- Closes the rear of a stepper motor; carries its rear bearing and encoder.
- Datum: motor axis and the housing's rear face. z runs toward the output, y up, angles from x toward y.
- Housing: 130 mm square, corners relieved 23 mm each way; bore 121 H7; M5 threads at radius 68.5, at 30, 120, 210 and 300°; a 4 mm dowel at 60° stands out 6 mm. Power leads enter on top. A raised band, 41 wide and 1 high, runs along the top; the left and right sides have grooves 5 wide, at 13, 20 and 27 mm either side of the middle, 1.3, 3 and 5.5 deep.
- Hood over the leads: its gasket, 40 wide, lies on the band and reaches back over the shield's top edge to z −6.5.
- Bearing: 47 x 14, from z −9.5 to 4.5, its seat's axis in a 0.02 zone about that of the spigot in the housing's bore. A ring clamps its front face by M4 screws from behind, radius 28.5, at 22.5, 157.5 and 270°.
- Encoder board: front face at z −23; 5 mm holes at radius 27, at 90, 215 and 325°.
- Cover: bore 74, M4 screws on a 70 mm square, face at z −15.8 over a gasket.
- One M4 earth screw inside.
- Loads: about 700 N radial, 330 N axial; 110 °C.
- 3,000 a year.

One piece has to line up housing, bearing, board and cover. At 3,000 a year a die pays, so I cast it in A380 and machine only what fits.

Spigot (121.02), joint face and bearing seat (47.01) are turned in one chucking, which keeps their axes within 0.02. The spigot, held to ±0.02, can itself sit up to 0.02 off the axis of the H7 bore. The hub round the seat has a 4.5 mm wall, 2.7 beside the clamp screws' holes, and ends 0.2 short of the bearing's face, so the clamp ring presses on the bearing and not on the hub.

Eight ribs run from the hub to the rim over a 3.5 mm web. Bays beside the corners keep the walls even and part the spigot into lugs; the top has none, where the leads pass.

Behind, three posts, 8 mm high, carry the board. A milled 4.9 mm pilot on each centres it. A 73.5 mm ring centres the cover, and four pads 0.8 high stop it before the gasket is crushed. The M5 heads sink into counterbores 6.5 deep. Closed, these would leave only 0.6 mm to the shield's outer side, a sliver that the casting's own tolerance can halve. So each is open through that side, 9.5 wide: the die forms the opening, and the cutter runs out through it. The outer sides have 1.3° of draft.

CAD program (FreeCAD, mm):

```python
"""Rear shield. z = 0 is its back, and the housing's rear face, the brief's datum, is at z = 15."""

import math
import FreeCAD as App
import Part
from FreeCAD import Vector

FRAME = 130
REAR_T = 15
LOBE, BEVEL, EDGE_R = 42, 7, 1.2  # half a side between the corner reliefs; the bevel at a relief's root
BAND_W, BAND_H = 41, 1  # raised band along the top
TIE_R = 68.5
TIE_ANGLES = (30, 120, 210, 300)
TIE_HOLE = 5.5
DOWEL_ANGLE = 60
DOWEL_FREE = 4.2
DOWEL_DEEP = 7.5
REAR_BORE = 121
SPIGOT_H = 4
SPIGOT_OVER = 0.02
LEAD_IN = 0.5
TAP_DRILL = {3: 2.5, 4: 3.3, 5: 4.2, 8: 6.8}
STOCK, DRAFT, CORE_DRAFT, CAST_R, ROOT_R = 0.5, 1.3, 2.5, 1.5, 0.6
RIM_R, RIB_T, RIBS, WEB_T = 58, 3, 8, 3.5  # inside the shield: rim's radius, ribs' thickness and count, web
BAY_FROM, BAY_OUT, BAY_TO, LOBE_BOSS_R = 13, 60, 37, 6.8  # bays hollow the rim beside each lobe; their wall slants past the side grooves and leaves 3 of sealing land
CORED_D, CORED_PILOT_D, CORED_DEEP = 5, 3.1, 9
REAR_BEARING = (20, 47, 14, 28.6, 7.9)
REAR_BEARING_AT = 5.5
SEAT_OVER = 0.01
RETAINER_GAP = 0.2
RETAINER_R, RETAINER_ANGLES, RETAINER_HOLE = 28.5, (22.5, 157.5, 270), 4.5  # three M4 from behind, between the board's posts
RETAINER_AT = REAR_BEARING_AT + REAR_BEARING[2]
REAR_HUB_D, REAR_HUB_H, REAR_HOLE = 56, RETAINER_AT - RETAINER_GAP, 41
COUNTERBORE_D, COUNTERBORE_DEEP = 9.5, 6.5  # open to the shield's side, where a closed one would leave a sliver of 0.6
RING_D, RING_WALL, RING_H = 73.5, 2.5, 3.5  # pilot for the cover
POST_D, POST_H, POST_R, POST_ANGLES = 7.5, 8, 27, (90, 215, 325)  # carry the encoder board, which fits one way only
POST_PILOT_D, POST_PILOT_H, POST_TAP, POST_DRILL = 4.9, 1.2, 8.7, 10.7  # a milled pilot on each post centres the board
BOSS_D, BOSS_TAP, BOSS_DRILL = 8.5, 10, 12  # for the cover's screws and the earth screw
EARTH_R, SPOT_FACE_D = 44, 10
STOP_D = 6.6  # the cover's screws clamp on pads as high as the squeezed gasket
GASKET_GAP = 0.8
FOOT_SCREWS = 70
UP, DOWN = Vector(0, 0, 1), Vector(0, 0, -1)


def polar(r, angle):
    return r * math.cos(math.radians(angle)), r * math.sin(math.radians(angle))


def turned(points, angle):
    """Corners (x, y) or (x, y, radius), turned about the origin."""
    c, s = polar(1, angle)
    return [(x * c - y * s, x * s + y * c, *radius) for x, y, *radius in points]


def lean(depth, draft):
    return depth * math.tan(math.radians(draft))


def toward(start, end, distance):
    return start + (end - start).normalize() * distance


def arc(centre, start, end):
    """The shorter arc about centre."""
    middle = toward(centre, (start + end) * 0.5, (start - centre).Length)
    return Part.Arc(start, middle, end).toShape()


def outline(corners, z=0):
    """A closed wire through corners (x, y) or (x, y, radius)."""
    points = [Vector(c[0], c[1], z) for c in corners]
    rounds = []
    for k, corner in enumerate(corners):
        point, before, after = points[k], points[k - 1], points[(k + 1) % len(points)]
        if len(corner) > 2:
            half = (before - point).getAngle(after - point) / 2
            start = toward(point, before, corner[2] / math.tan(half))
            end = toward(point, after, corner[2] / math.tan(half))
            centre = toward(point, (start + end) * 0.5, corner[2] / math.sin(half))
            rounds.append((start, end, centre))
        else:
            rounds.append((point, point, None))
    edges = []
    for k, (start, end, centre) in enumerate(rounds):
        edges.append(Part.makeLine(rounds[k - 1][1], start))
        if centre is not None:
            edges.append(arc(centre, start, end))
    return Part.Wire(edges)


def spin(profile):
    """Revolves corners (r, z) or (r, z, radius) about z."""
    face = Part.Face(outline(profile))
    face.rotate(Vector(), Vector(1, 0, 0), 90)
    face.rotate(Vector(), UP, 180 / RIBS)  # the seam falls in a bay and in a retainer's boss
    return face.revolve(Vector(), UP, 360)


def edges_at(shape, z):
    return [e for e in shape.Edges if abs(e.CenterOfMass.z - z) < 0.01]


def drilled(d, depth, thread=0, thread_depth=0):
    """The room of a blind hole that runs down from z = 0 and ends in the drill's point."""
    mouth = [(thread / 2, 0), (thread / 2, -thread_depth), (d / 2, -thread_depth)] if thread else [(d / 2, 0)]
    return spin([(0, 0), *mouth, (d / 2, -depth), (0, -depth - lean(d / 2, 20))])


def tapped(thread, thread_depth, depth):
    return drilled(TAP_DRILL[thread], depth, thread, thread_depth)


def from_below(shape, x, y, z):
    return shape.rotated(Vector(), Vector(1, 0, 0), 180).translated(Vector(x, y, z))


def square_of(pitch):
    return [(x * pitch / 2, y * pitch / 2) for x, y in ((1, 1), (-1, 1), (-1, -1), (1, -1))]


def band_corners(inset):
    w, top = BAND_W / 2 - inset, FRAME / 2 - inset
    return [(w + 0.2, top), (w, top + BAND_H), (-w, top + BAND_H), (-w - 0.2, top)]


def frame_corners(inset=0):
    """The square with relieved corners that the housing and the rear shield share."""
    h, lobe = FRAME / 2 - inset, LOBE - inset
    relief = [(h, lobe, EDGE_R), (lobe + BEVEL, lobe, EDGE_R), (lobe, lobe + BEVEL, EDGE_R), (lobe, h, EDGE_R)]
    return relief + band_corners(inset) + turned(relief, 90) + turned(relief, 180) + turned(relief, 270)


TIES = [polar(TIE_R, angle) for angle in TIE_ANGLES]
DOWEL, *FREE_LOBES = [polar(TIE_R, DOWEL_ANGLE + 90 * k) for k in range(4)]
RETAINER_SCREWS = [polar(RETAINER_R, angle) for angle in RETAINER_ANGLES]
POSTS = [polar(POST_R, angle) for angle in POST_ANGLES]
EARTH = (EARTH_R, 0)


def bay_outline(z, inset, through_spigot=False):
    out, boss_x, boss_y, start, end = BAY_OUT - inset, TIES[0][0] - LOBE_BOSS_R - inset, TIES[0][1] - LOBE_BOSS_R - inset, BAY_FROM + inset, BAY_TO - inset
    wall = [(out, start, 1.2), (boss_x + 3, boss_y, 4), (boss_x, boss_y + 3, 4), (boss_x, end, 1.5)]
    return outline([(boss_x - 2, start), *([(FRAME / 2, start), (FRAME / 2, end)] if through_spigot else wall), (LOBE + 6, end, 1.5), (LOBE + 1 + inset, BAY_TO - 5)], z)


def bays(lugs, joint, floor):
    """The eight bays of a shield, which part its spigot into lugs."""
    bay = Part.makeLoft([bay_outline(joint, 0), bay_outline(floor, lean(joint - floor, DRAFT + 0.3))], True, True)
    bay = bay.makeFillet(ROOT_R, edges_at(bay, floor))
    gap = Part.makeLoft([bay_outline(joint, -0.3, True), bay_outline(lugs, -0.5, True)], True, True)
    pair = [bay, gap, bay.mirror(Vector(), Vector(0, 1, 0)), gap.mirror(Vector(), Vector(0, 1, 0))]
    return [room.rotated(Vector(), UP, 90 * k) for k in range(4) for room in pair]


def pocket_outline(path, radius, z):
    """A closed wire of arcs about the path's corners and of the walls between them.

    The path alternates corners' centres and walls: None for a straight wall, or
    (centre, 1) for one that bulges into the pocket and (centre, -1) for one around it.
    """
    corners, walls = path[::2], path[1::2]
    runs = []
    for start, wall, end in zip(corners, walls, corners[1:] + corners[:1]):
        if wall is None:
            out = (end - start).normalize().cross(UP) * radius
            runs.append((None, start + out, end + out))
        else:
            centre, way = wall
            runs.append((centre, toward(start, centre, way * radius), toward(end, centre, way * radius)))
    edges = []
    for k, (centre, start, end) in enumerate(runs):
        edges.append(arc(corners[k], runs[k - 1][2], start))
        edges.append(Part.makeLine(start, end) if centre is None else arc(centre, start, end))
    return Part.Wire(edges).translated(Vector(0, 0, z))


def rib_pockets(hub, rim, depth, bosses):
    """The pockets between a shield's ribs, down from z = 0."""
    # the centres of the corners' arcs lie CAST_R off the walls
    hub, rim, boss, side = hub + CAST_R, rim - CAST_R, BOSS_D / 2 + CAST_R, (RIB_T - 0.6) / 2 + CAST_R
    reach = math.sqrt(boss ** 2 - side ** 2)
    radii = {round(math.degrees(math.atan2(y, x)) % 360, 1): math.hypot(x, y) for x, y in bosses}
    hub_wall, rim_wall = (Vector(), 1), (Vector(), -1)

    def boss_wall(angle):
        return Vector(*polar(radii[angle], angle), 0), 1

    def beside_hub(angle, way):
        """The corner between the hub and a boss that stands on it."""
        r = radii[angle]
        apart = math.degrees(math.acos((hub ** 2 + r ** 2 - boss ** 2) / (2 * hub * r)))
        return Vector(*polar(hub, angle + way * apart), 0)

    def along_rib(angle, way):
        """Corners and walls on one side of a rib, from the hub to the rim."""
        def corner(x):
            return Vector(*turned([(x, way * side)], angle)[0], 0)

        path = [corner(math.sqrt(hub ** 2 - side ** 2))]
        if angle in radii:
            r = radii[angle]
            if r - reach > hub:
                path += [None, corner(r - reach)]
            else:
                path = [beside_hub(angle, way)]
            path += [boss_wall(angle), corner(r + reach)]
        return path + [None, corner(math.sqrt(rim ** 2 - side ** 2))]

    pockets = []
    for k in range(RIBS):
        angle, middle, following = 360 / RIBS * k, 360 / RIBS * (k + 0.5), 360 / RIBS * (k + 1) % 360
        path = [*along_rib(angle, 1), rim_wall, *reversed(along_rib(following, -1)), hub_wall]
        if middle in radii:
            path += [beside_hub(middle, 1), boss_wall(middle), beside_hub(middle, -1), hub_wall]
        pocket = Part.makeLoft([pocket_outline(path, CAST_R, 0), pocket_outline(path, CAST_R - lean(depth, DRAFT + 0.3), -depth)], True, True)
        pockets.append(pocket.makeFillet(ROOT_R, edges_at(pocket, -depth)))
    return pockets


def cored(d, depth):
    """The room of a die's pin, down from z = 0."""
    return spin([(0, 0), (d / 2, 0), (d / 2 - lean(depth, CORE_DRAFT), -depth, 0.6), (0, -depth)])


def open_counterbore():
    """Takes a screw's head, up from z = 0, and runs out along +x through the shield's side."""
    r = COUNTERBORE_D / 2
    end = Part.Arc(Vector(0, r, 0), Vector(-r, 0, 0), Vector(0, -r, 0)).toShape()
    sides = Part.makePolygon([Vector(0, -r, 0), Vector(COUNTERBORE_D, -r, 0), Vector(COUNTERBORE_D, r, 0), Vector(0, r, 0)])
    return Part.Face(Part.Wire([end, *sides.Edges])).extrude(Vector(0, 0, COUNTERBORE_DEEP))


def roots(casting, z):
    """The whole circles in which rings and posts meet the face at z."""
    return [e for e in edges_at(casting, z) if len(e.Vertexes) == 1]


def rear_spigot():
    r, top = (REAR_BORE + SPIGOT_OVER) / 2, REAR_T + SPIGOT_H
    return [(r, REAR_T), (r, top - LEAD_IN), (r - LEAD_IN, top)]


def rear_seat():
    r = (REAR_BEARING[1] + SEAT_OVER) / 2
    return [(r + LEAD_IN, REAR_HUB_H), (r, REAR_HUB_H - LEAD_IN), (r, REAR_BEARING_AT), (REAR_HOLE / 2, REAR_BEARING_AT), (REAR_HOLE / 2, 0)]


def rear_shield_casting():
    joint, top, hub, land = REAR_T + STOCK, REAR_T + SPIGOT_H, REAR_HUB_D / 2, REAR_T - RIB_T
    pilot, nose, bosses = RING_D / 2, REAR_HUB_H + STOCK, [*square_of(FOOT_SCREWS), EARTH]
    casting = Part.makeLoft([outline(frame_corners(lean(joint, DRAFT))), outline(frame_corners(lean(STOCK, DRAFT)), REAR_T)], True, True)

    # ring, posts and stops on the back
    back = [spin([(pilot, 0), (pilot - 0.2, -RING_H, 0.8), (pilot - RING_WALL + 0.3, -RING_H, 0.8), (pilot - RING_WALL, 0)])]
    for x, y in POSTS:
        back.append(Part.makeCone(POST_D / 2 + lean(POST_H, CORE_DRAFT), POST_D / 2, POST_H + POST_PILOT_H, Vector(x, y, 0), DOWN))
    for x, y in square_of(FOOT_SCREWS):
        back.append(Part.makeCone(STOP_D / 2, STOP_D / 2 - 0.1, GASKET_GAP, Vector(x, y, 0), DOWN))
    casting = casting.fuse(back)
    casting = casting.makeFillet(ROOT_R, roots(casting, 0))

    # spigot and hub
    casting = casting.fuse(spin([(0, REAR_T), *rear_spigot(), (hub, top), (hub - lean(nose - top, CORE_DRAFT), nose), (0, nose)]))
    casting = casting.cut(spin([(hub, top), (hub + 0.2, land, ROOT_R), (RIM_R + 0.1, land, ROOT_R), (RIM_R + 0.3, top)]))

    # bosses for the screws
    inside = [Part.makeCone(BOSS_D / 2, BOSS_D / 2 - 0.2, RIB_T + STOCK, Vector(x, y, land)) for x, y in bosses]
    retainer_boss = Part.makeCone(BOSS_D / 2, BOSS_D / 2 - 0.3, nose - land, Vector(-RETAINER_R, 0, land))  # its seam faces the hub
    inside += [retainer_boss.rotated(Vector(), UP, angle + 180) for angle in RETAINER_ANGLES]
    casting = casting.fuse(inside)

    pockets = rib_pockets(hub + 0.3, RIM_R, land + ROOT_R - WEB_T, bosses + RETAINER_SCREWS)
    casting = casting.cut([pocket.translated(Vector(0, 0, land + ROOT_R)) for pocket in pockets])
    casting = casting.cut(bays(top, joint, WEB_T + 0.5))

    pins = [cored(CORED_D, CORED_DEEP + 1.5).translated(Vector(x, y, joint)) for x, y in FREE_LOBES]
    pins.append(cored(CORED_PILOT_D, CORED_DEEP).translated(Vector(*DOWEL, joint)))
    casting = casting.cut(pins)

    # no lug on top, where the power leads pass
    width = 2 * BAY_FROM + 2
    return casting.cut(Part.makeBox(width, 8, SPIGOT_H, Vector(-width / 2, RIM_R + 1 - 4, joint)))


shield = rear_shield_casting()
shield = shield.cut(Part.makeCylinder(RIM_R, 2 * STOCK, Vector(0, 0, REAR_HUB_H)))
shield = shield.cut(spin([(0, REAR_HUB_H), *rear_seat(), (0, 0)]))
shield = shield.cut([Part.makeCylinder(RETAINER_HOLE / 2, REAR_HUB_H, Vector(x, y, 0)) for x, y in RETAINER_SCREWS])

# each counterbore turned toward its nearest side
shield = shield.cut([open_counterbore().rotated(Vector(), UP, angle - TIE_ANGLES[0]).translated(Vector(x, y, 0))
                     for (x, y), angle in zip(TIES, TIE_ANGLES)])
shield = shield.cut([Part.makeCylinder(TIE_HOLE / 2, REAR_T, Vector(x, y, 0)) for x, y in TIES])
shield = shield.cut(Part.makeCylinder(SPOT_FACE_D / 2, 2 * STOCK, Vector(*EARTH, REAR_T)))

# pilots on the posts
for x, y in POSTS:
    foot = Vector(x, y, -POST_H)
    ring = Part.makeCylinder(SPOT_FACE_D / 2, 2 * POST_PILOT_H, foot, DOWN).cut(Part.makeCylinder(POST_PILOT_D / 2, 2 * POST_PILOT_H, foot, DOWN))
    shield = shield.cut(ring)

holes = [from_below(tapped(3, POST_TAP, POST_DRILL), x, y, -POST_H - POST_PILOT_H) for x, y in POSTS]
holes += [from_below(tapped(4, BOSS_TAP, BOSS_DRILL), x, y, -GASKET_GAP) for x, y in square_of(FOOT_SCREWS)]
holes.append(tapped(4, BOSS_TAP, BOSS_DRILL).translated(Vector(*EARTH, REAR_T)))
holes.append(drilled(DOWEL_FREE, DOWEL_DEEP).translated(Vector(*DOWEL, REAR_T)))
shield = shield.cut(holes)

result = shield.removeSplitter()
Part.show(result)
```
